A spring-closed holding brake needs the moving plate between its magnet and its friction disc. Springs push it on the disc; the magnet draws it back.

Positions are from the shaft's axis, in mm:
- Six springs, 5 across, at radius 29.7, from 15° in steps of 60°; 35 N each.
- Friction ring on the disc: 41 to 53.5 across.
- Magnet poles: 22 to 36 and 52 to 68 across; 0.12 of travel when new.
- Three fixed posts, 5 across, at radius 29.7, at 45°, 165° and 285°. They must stop the plate turning against 2 N m and let it slide.
- The shaft, 20 across, turns through the middle.
- Room: 69.3 across.
- Dry, up to 120 °C.
- 20,000 a year.

It has to carry flux, so it is plain steel: S235, blanked, ground flat on both faces because the travel is only 0.12 mm, and zinc-plated.

Thickness follows from the flux. To beat 210 N of springs, the inner pole needs about 0.75 T over its 638 mm². That flux turns outward through the plate at the 36 mm circle, where 3.8 mm of thickness gives π x 36 x 3.8 = 430 mm². The plate then works at 1.1 T, well short of saturation.

The outside is 68 mm, to cover the outer pole, and the 22 mm bore clears the shaft by 1 mm. Three slots, open at the rim and 5.15 mm wide, ride on the posts. Each post takes about 22 N, and the 0.15 mm of play lets the plate slide freely. Open slots also let the die cut the whole rim in one blank.

The model, in build123d:

```python
"""Armature."""

from build123d import *

BRAKE_D = 68
ARMATURE_T = 3.8
ARMATURE_BORE = 22
BRAKE_CIRCLE_R = 29.7
SPACER_ANGLE = 45
SPACER_D = 5
GUIDE_PLAY = 0.15


def armature_outline():
    with BuildSketch() as outline:
        Circle(BRAKE_D / 2)
        with PolarLocations(BRAKE_CIRCLE_R + SPACER_D / 2, 3, SPACER_ANGLE):  # the spacers guide it
            SlotCenterToCenter(SPACER_D, SPACER_D + GUIDE_PLAY, mode=Mode.SUBTRACT)
    return outline.sketch


with BuildPart() as armature:
    with BuildSketch():
        add(armature_outline())
        Circle(ARMATURE_BORE / 2, mode=Mode.SUBTRACT)
    extrude(amount=ARMATURE_T)

result = armature.part
```
